Line and neutral in a moulded Swiss plug each need one of these: 300,000 a year. Lengths are from the plug's face, positive into the plug.

- Outside: 4 mm diameter, 19 mm long, with a rounded end that opens shutters and contacts smoothly.
- The 8 mm next to the face must be insulated by a plastic sleeve, flush with the 4 mm diameter. The sleeve continues to +1.5 mm and needs a wall of at least 0.6 mm.
- A rigid plastic bridge is moulded round the pin from +1.5 to +5.5 mm and must hold it against a pull of 50 N.
- Behind the bridge a stranded 1.0 mm² copper core is crimped on. The pin must end before +12 mm, to leave the cores room to turn toward the cord.
- 10 A continuous; frequent plugging, indoors.

At 300,000 a year cold heading wastes less brass than turning, so the pin is headed from C260. The groove and the knurl described below are rolled in afterwards, as a heading die could not release them. Then the pin is nickel plated against wear and tarnish.

The front is 4 mm thick with a hemispherical end. At -8 mm it steps down to a 2.8 mm shank, which leaves exactly 0.6 mm for the flush sleeve. The same shank continues through the bridge to +10.5 mm, so only one step is needed.

A groove from +3.8 to +4.8 mm, 2.3 mm in diameter, lets the bridge's plastic lock the pin. It is the weakest section: 4.15 mm², which gives 12 MPa at 50 N and 2.4 A/mm² at 10 A, both low.

The groove holds the pin lengthwise only. On a smooth, round shank the pin could turn in the bridge and twist its core. So a straight knurl runs from +2 to +3.8 mm, rolled along with the groove: 18 notches, 0.15 mm deep at a pitch of 0.49 mm, which the bridge's plastic fills. The dies hold its ridges to the shank's 2.8 mm, so that the pin still fits the sleeve's mould. The knurl leaves a section of about 5.8 mm², so the groove stays the weakest.

The rear end is hollow, 1.5 mm across and 4.5 mm deep, to take the bare strands. Its 0.65 mm wall is crimped on to them. The hole's bottom lies at +6 mm, behind the bridge, so crimping does not disturb the locked part.

The model, in FreeCAD:

```python
"""Live pin."""

import math

import FreeCAD as App
import Part
from FreeCAD import Vector

PIN_D = 4
PIN_LENGTH = 19
SLEEVE_LENGTH = 8
SHANK_D, SHANK_END, CRIMP_D, CRIMP_DEPTH = 2.8, 10.5, 1.5, 4.5
RING_D, RING_AT, RING_WIDTH = 2.3, 3.8, 1  # the groove by which the bridge locks a pin
KNURL_AT, KNURL_NOTCHES, KNURL_DEPTH = 2, 18, 0.15  # a straight knurl from here to the groove keeps a pin from turning in the bridge

shoulder = -SLEEVE_LENGTH
tip_r = PIN_D / 2
tip_mid = tip_r * math.sqrt(0.5)

ring = Part.makeCylinder(PIN_D / 2, RING_WIDTH, Vector(0, 0, RING_AT)).cut(
    Part.makeCylinder(RING_D / 2, RING_WIDTH, Vector(0, 0, RING_AT))
)

# Square bars, one edge towards the axis, cut the knurl's 90 degree notches
bar = Part.Face(
    Part.makePolygon(
        [
            Vector(SHANK_D / 2 + KNURL_DEPTH, 0, KNURL_AT),
            Vector(SHANK_D / 2, KNURL_DEPTH, KNURL_AT),
            Vector(SHANK_D / 2 - KNURL_DEPTH, 0, KNURL_AT),
            Vector(SHANK_D / 2, -KNURL_DEPTH, KNURL_AT),
            Vector(SHANK_D / 2 + KNURL_DEPTH, 0, KNURL_AT),
        ]
    )
).extrude(Vector(0, 0, RING_AT - KNURL_AT))
knurl = [
    bar.rotated(Vector(0, 0, 0), Vector(0, 0, 1), i * 360 / KNURL_NOTCHES)
    for i in range(KNURL_NOTCHES)
]

# The hollow end is drawn round, as it is before crimping
tip = Part.Arc(
    Vector(0, 0, -PIN_LENGTH),
    Vector(tip_mid, 0, tip_r - PIN_LENGTH - tip_mid),
    Vector(tip_r, 0, tip_r - PIN_LENGTH),
).toShape()
side = Part.makePolygon(
    [
        Vector(tip_r, 0, tip_r - PIN_LENGTH),
        Vector(PIN_D / 2, 0, shoulder),
        Vector(SHANK_D / 2, 0, shoulder),
        Vector(SHANK_D / 2, 0, SHANK_END),
        Vector(0, 0, SHANK_END),
        Vector(0, 0, -PIN_LENGTH),
    ]
)
profile = Part.Face(Part.Wire([tip] + side.Edges))
crimp = Part.makeCylinder(CRIMP_D / 2, CRIMP_DEPTH, Vector(0, 0, SHANK_END - CRIMP_DEPTH))
pin = (
    profile.revolve(Vector(0, 0, 0), Vector(0, 0, 1), 360)
    .cut(ring)
    .cut(knurl)
    .cut(crimp)
)

result = pin
Part.show(result)
```
